Rear beam of a solar panel cleaning robot, 400 a year. It carries 170 N spread along it, held at both ends, outdoors with spray inside.

x runs along it, ends at −848 and 873 mm. Heights are from its underside, depths inward from its outer face.

- End plates: M6, 14.5 deep, 6.5 and 60.5 high.
- Deck on top, 67 high: M4, 24.5 deep, x = ±772, −34, 5, 215, 425, 635, 680.
- Outer face: M4 at ±772, 13 and 56 high; M5 at ±733, ±746, 18 high; hinges, M5 at 89, 119, 589, 619, 52 high.
- Controls, 33.5 high: M12 at −255, −120, −65; M16 at −700, −205, −160, 700.
- Below: M4, 6 deep, x = −230, −85, 619, 649; cable clips, M4, 26.5 deep, every 115 from −595 to −135.

A tray wall stands 38.5 deep.

Nearly every neighbour wants either a thread or a flat face along one constant line. That suits an extrusion: the section carries the features, and each rail only needs sawing, drilling and tapping in a jig.

I choose a channel 67 mm high and 36 mm deep, open inward so that control nuts and cables can be reached. It stays 2.5 mm off the tray wall. The walls are 2 mm. They alone give about 194,000 mm⁴, so 170 N spread over 1,721 mm makes it sag at most 0.8 mm.

Two millimetres is too thin for M4 threads, so the flanges grow to 6.5 mm where the deck, and the brackets below, are screwed on. Two open screw ports run the whole length and are tapped M6, 20 mm deep, at both ends. The end plates then need no brackets.

The hinges get 6.4 mm holes for pressed-in M5 nuts. The large control holes lie at mid-height, where bending stress is lowest. The material is 6063-T6, anodised against weather.

The model, in build123d:

```python
"""Rear rail."""

from build123d import *

RIGHT, REAR, UP = Vector(1, 0, 0), Vector(0, 1, 0), Vector(0, 0, 1)
LEFT = -RIGHT
DOWN = -UP
SIDES = (-1, 1)
UNDER = (Align.CENTER, Align.CENTER, Align.MAX)
SHEET = 1.5
LEAD = 0.5  # radius on the section's corners
G18, G12 = 9.73, 20.96  # ISO 228 G1/8 and G1/2
CORE = {3: 2.5, 4: 3.3, 5: 4.2, 6: 5, G18: 8.8, G12: 19}
CLEAR = {3: 3.4, 4: 4.5, 5: 5.5, 6: 6.6, 8: 8.5}
CLINCH = {4: (5.4, 7.9), 5: (6.4, 8.7)}  # hole and body of a self-clinching nut
TOP = 250
HALF_WIDTH = 150
RAIL_Y, RAIL_LOW, RAIL_TOP = HALF_WIDTH - SHEET, 180, TOP - 2 * SHEET
RAIL_H = RAIL_TOP - RAIL_LOW
RAIL_W, RAIL_WALL = 36, 2
LAND_T, LAND_W = 6.5, 9  # the flanges are thicker where they are tapped
PORT_Y, PORT_Z = 134, (RAIL_LOW + LAND_T, RAIL_TOP - LAND_T)  # screw ports of the rails
PORT_D, PORT_SLIT, PORT_TAP = 10, 2.4, 20
DECK_SCREW_Y = 124
CROSS_SCREW_X, CROSS_SCREW_Z = (733, 746), 198
TRAY_SCREW_X, COVER_SCREW_X = (5, 215, 425, 635), (-34, 680)
HOOD_SCREW_X, HOOD_SCREW_Z = 772, (193, 236)
PLATE_X = 881  # outer faces at both ends
PLATE_T, CASE_T, CASE_GAP = 8, 5, 20
DRIVE_X, END_X = -PLATE_X + CASE_T + CASE_GAP + PLATE_T, PLATE_X - PLATE_T  # inner faces
PANEL_X = 354
HINGE_X = (PANEL_X - 250, PANEL_X + 250)
HINGE_HOLE = 15
SWITCH_X = 634
SWITCH_SCREWS = (-15, 15)
SWITCH_SCREW_Y = 142.5
CONTROLS = {  # in the rear rail: piece, place, thread and depth behind its face; each one's plug passes its hole and nut, but for the main switch, which goes in from behind; a stop button is in reach from either end
    "main": ("Main switch", -120, 12, 28), "charge": ("Charge socket", -160, 16, 16), "rain": ("Rain sensor", -205, 16, 14), "radio": ("Radio aerial", -255, 12, 14),
    "aerial": ("Aerial", -65, 12, 14), "left stop": ("Stop button", -700, 16, 30), "right stop": ("Stop button", 700, 16, 30)}
RAIL_CLIP_X = range(-135, -600, -115)
RAIL_CLIP_Y = 122
BRIDGE_X = (-85, -230)
BRIDGE_SCREW_Y = 142.5


def at(origin, axis=UP, x=None):
    """A place with its z along axis."""
    return Location(Plane(origin, x_dir=x or (REAR if abs(axis.X) > 0.9 else RIGHT), z_dir=axis))


def drill(d, depth, points, axis=UP):
    """Holes from a face that looks along axis."""
    with Locations(*[at(p, axis) for p in points]):
        Cylinder(d / 2, depth, align=UNDER, mode=Mode.SUBTRACT)


def rail_section(side):
    """A channel with two open screw ports, and a land for threads beside each; its outer lower corner is the origin."""
    with BuildSketch(Plane.YZ.offset(DRIVE_X)) as section:
        with Locations((-side * RAIL_W / 2, RAIL_H / 2)):
            Rectangle(RAIL_W, RAIL_H)
        with Locations((-side * (RAIL_W / 2 + RAIL_WALL), RAIL_H / 2)):
            Rectangle(RAIL_W, RAIL_H - 2 * RAIL_WALL, mode=Mode.SUBTRACT)
        for near, far, z in ((PORT_Y, RAIL_Y, LAND_T / 2), (DECK_SCREW_Y - LAND_W / 2, PORT_Y, RAIL_H - LAND_T / 2)):
            with Locations((side * ((near + far) / 2 - RAIL_Y), z)):
                Rectangle(far - near, LAND_T)
        for z, turn in zip(PORT_Z, (0, 180)):
            with Locations(Location((side * (PORT_Y - RAIL_Y), z - RAIL_LOW), turn)):
                Circle(PORT_D / 2)
                Rectangle(PORT_D, PORT_D / 2, align=(Align.CENTER, Align.MAX))
                Circle(CORE[6] / 2, mode=Mode.SUBTRACT)
                Rectangle(PORT_SLIT, PORT_D, align=(Align.CENTER, Align.MIN), mode=Mode.SUBTRACT)
        fillet([v for v in section.vertices() if min(v.Y, RAIL_H - v.Y) < RAIL_WALL + 0.1 or abs(abs(v.X) + PORT_Y - RAIL_Y) > PORT_D], LEAD)
    return section.sketch


def rail(side):
    """What both rails have: tapped ports, and the holes for hoods, covers, tray, cross members, switch and cable bridges."""
    with BuildPart() as part:
        extrude(rail_section(side), END_X - DRIVE_X, dir=RIGHT)
        for x, way in ((DRIVE_X, LEFT), (END_X, RIGHT)):
            drill(6, PORT_TAP, [(x, side * (PORT_Y - RAIL_Y), z - RAIL_LOW) for z in PORT_Z], way)
        drill(4, LAND_T, [(x, side * (DECK_SCREW_Y - RAIL_Y), RAIL_H) for x in (-HOOD_SCREW_X, HOOD_SCREW_X, *COVER_SCREW_X, *TRAY_SCREW_X)])
        drill(CLEAR[4], RAIL_WALL, [(s * HOOD_SCREW_X, 0, z - RAIL_LOW) for s in SIDES for z in HOOD_SCREW_Z], REAR * side)
        drill(CLEAR[5], RAIL_WALL, [(s * x, 0, CROSS_SCREW_Z - RAIL_LOW) for s in SIDES for x in CROSS_SCREW_X], REAR * side)
        drill(4, LAND_T, [(SWITCH_X + x, side * (SWITCH_SCREW_Y - RAIL_Y), 0) for x in SWITCH_SCREWS], DOWN)
        drill(4, LAND_T, [(x, side * (BRIDGE_SCREW_Y - RAIL_Y), 0) for x in BRIDGE_X], DOWN)
    return part.part


with BuildPart() as part:
    add(rail(1))
    drill(CLINCH[5][0], RAIL_WALL, [(x + s * HINGE_HOLE, 0, RAIL_H - HINGE_HOLE) for x in HINGE_X for s in SIDES], REAR)
    for _, x, thread, _ in CONTROLS.values():
        drill(thread + 0.2, RAIL_WALL, [(x, 0, RAIL_H / 2)], REAR)
    drill(CLEAR[4], RAIL_WALL, [(x, RAIL_CLIP_Y - RAIL_Y, 0) for x in RAIL_CLIP_X], DOWN)

result = part.part
```
